Needed: 5,000 pinions a year for the second gear of a servo's reduction. Take the face of the lower bush's flange as zero and measure up.

The pinion turns between two bronze bushes with 2 mm bores. The lower one reaches down to -2.95. The upper one's flange face is at 4.20 and its bore runs to 7.65. The gear needs about 0.15 mm of end float between the flanges.

It drives a 40-tooth wheel, module 0.3, shift -0.4, whose axis is 7.5 mm away and whose teeth lie from 1.95 to 4.05. The ratio is 4:1. The drive comes in through a wheel with a hub 1.55 mm thick, at 0.10 to 1.65, which has to be fixed to the pinion from below.

At stall the teeth carry 123 N, and the incoming wheel is pushed the opposite way with 35 N at -3.75. In motion it reaches 1,120 rpm at about a fifth of that load, in grease.

A 4:1 ratio on a 7.5 mm centre distance gives ten teeth at module 0.3, with a root of only 2.49 mm. Bored for a 2 mm pin, that would leave a 0.25 mm rim, so I cut the pinion solid with its own spindle.

The journals are ground to 1.99 mm, and the whole piece is 10.3 mm long, ending 0.15 mm short of each bush's far end. The toothed body is 4.05 mm long, which leaves the float. Between the bush centres, the two loads put about 90 N on the upper journal. At its shoulder that gives 90 N x 1.8 mm / 0.77 mm³ = 210 MPa.

The lower 1.65 mm of the teeth is turned down to 3.3 mm, with a lead-in, so that a broached wheel presses on and the teeth carry its torque. The rest is topped at 3.8 mm, which keeps a land on the tips.

Flank pressure decides the steel: 16MnCr5, turned, hobbed and case-hardened to 60 HRC, then ground on journals and shoulders.

CAD program (FreeCAD, mm):

```python
"""Second pinion. Cut on its spindle, with a journal at each end."""

import FreeCAD as App
import Part
from FreeCAD import Vector
from math import acos, cos, pi, radians, sin, tan

BASE_Z = 5.2
LOWER_SEAM_Z = BASE_Z + 6
UPPER_SEAM_Z = LOWER_SEAM_Z + 16
TOP_Z = BASE_Z + 33.5
DISC_Z = TOP_Z + 1.5
SPIGOT_H = 1


class Teeth:
    def __init__(self, module, count, shift, backlash, topped_d):
        self.module = module
        self.count = count
        self.shift = shift
        self.backlash = backlash  # taken off the tooth; least at the output, where it counts most
        self.tip_d = topped_d  # a pinion's tips are turned down to leave a land of 0.25 module or more
        self.pitch_d = module * count
        self.root_d = module * (count - 2.5 + 2 * shift)


PINION_2 = Teeth(0.3, 10, 0.4, 0.015, 3.8)
PRESSURE_ANGLE = 20

UPPER_BEARING_W = 3.5  # 686, 440 N static
SHAFT_GLAND_W = 1.2
LIP_T = 0.6
LIP_Z = DISC_Z - LIP_T
UPPER_BEARING_Z = LIP_Z - SHAFT_GLAND_W - UPPER_BEARING_W
STUB_D = 3.3
STUB_LEAD = 0.2
PIN_D = 1.99
PIN_CHAMFER = 0.2
BUSH_L = 3.2
FLANGE_T = 0.25
BRIDGE_BUSH_L = 2.7
END_FLOAT, HUB_FLOAT = 0.15, 0.05  # the pinions are ground to length, so the stack holds within 0.1
WHEEL_3_W = 2.1
PINION_3_L = 6.9
WHEEL_GAP = 0.3
WHEEL_1_W = 0.9
PINION_1_L = 2.6
CEILING_Z = UPPER_BEARING_Z
GEAR_TOP_Z = CEILING_Z - FLANGE_T - END_FLOAT
GEAR_3_Z = GEAR_TOP_Z - PINION_3_L
GEAR_1_Z = GEAR_3_Z - HUB_FLOAT - PINION_1_L
WHEEL_2_Z = GEAR_1_Z + WHEEL_1_W + WHEEL_GAP
BELL_H = GEAR_TOP_Z - WHEEL_3_W - WHEEL_GAP - WHEEL_2_Z
DECK_Z = UPPER_SEAM_Z + SPIGOT_H
BRIDGE_Z = DECK_Z + 2
PINION_2_Z = BRIDGE_Z + FLANGE_T
PINION_2_L, PINION_2_STUB_L = GEAR_TOP_Z - PINION_2_Z, WHEEL_2_Z + BELL_H - PINION_2_Z
PIN_TOP_Z, SPINDLE_Z = CEILING_Z + BUSH_L - END_FLOAT, BRIDGE_Z - BRIDGE_BUSH_L + END_FLOAT


def polar(radius, angle):
    return Vector(radius * cos(angle), radius * sin(angle), 0)


def half_tooth(teeth, radius):
    """Half the angle that an involute tooth spans at this radius."""
    involute = lambda a: tan(a) - a
    angle, pitch_r = radians(PRESSURE_ANGLE), teeth.pitch_d / 2
    base_r = pitch_r * cos(angle)
    thick = teeth.module * (pi / 2 + 2 * teeth.shift * tan(angle)) - teeth.backlash
    return thick / teeth.pitch_d + involute(angle) - involute(acos(min(base_r / radius, 1)))


def flank(points):
    curve = Part.BSplineCurve()
    curve.interpolate(points)
    return curve.toShape()


def gear_outline(teeth):
    """Involute spur teeth, the first on +x."""
    root_r, tip_r = teeth.root_d / 2, teeth.tip_d / 2
    foot_r = teeth.pitch_d / 2 * cos(radians(PRESSURE_ANGLE))
    radii = [foot_r + (tip_r - foot_r) * k / 4 for k in range(5)]
    root_half = half_tooth(teeth, root_r)
    step, edges = 2 * pi / teeth.count, []
    for middle in (k * step for k in range(teeth.count)):
        rise = [polar(r, middle - half_tooth(teeth, r)) for r in radii]
        fall = [polar(r, middle + half_tooth(teeth, r)) for r in reversed(radii)]
        root = [polar(root_r, middle + turn) for turn in (root_half, step / 2, step - root_half)]
        edges += [
            Part.LineSegment(polar(root_r, middle - root_half), rise[0]).toShape(),
            flank(rise),
            Part.Arc(rise[-1], polar(tip_r, middle), fall[0]).toShape(),
            flank(fall),
            Part.LineSegment(fall[-1], root[0]).toShape(),
            Part.Arc(*root).toShape(),
        ]
    return Part.Face(Part.Wire(edges))


def turned(profile):
    """Revolves a closed profile of (diameter, z) about z."""
    points = [Vector(d / 2, 0, z) for d, z in profile]
    face = Part.Face(Part.makePolygon(points + points[:1]))
    return face.revolve(Vector(0, 0, 0), Vector(0, 0, 1), 360)


def toothed(teeth, width, stub_l):
    """A pinion's teeth, turned down from z = 0 to take the wheel."""
    gear = gear_outline(teeth).extrude(Vector(0, 0, width))
    waste = turned([
        (STUB_D - 2 * STUB_LEAD, 0),
        (STUB_D, STUB_LEAD),
        (STUB_D, stub_l),
        (2 * teeth.tip_d, stub_l),
        (2 * teeth.tip_d, 0),
    ])
    # the seam lies in a gap between teeth
    waste = waste.rotated(Vector(0, 0, 0), Vector(0, 0, 1), 180 / teeth.count)
    return gear.cut(waste)


def round_pin(length):
    pin = Part.makeCylinder(PIN_D / 2, length)
    return pin.makeChamfer(PIN_CHAMFER, [e for e in pin.Edges if isinstance(e.Curve, Part.Circle)])


spindle = round_pin(PIN_TOP_Z - SPINDLE_Z).translated(Vector(0, 0, SPINDLE_Z - PINION_2_Z))
result = spindle.fuse(toothed(PINION_2, PINION_2_L, PINION_2_STUB_L))
Part.show(result)
```
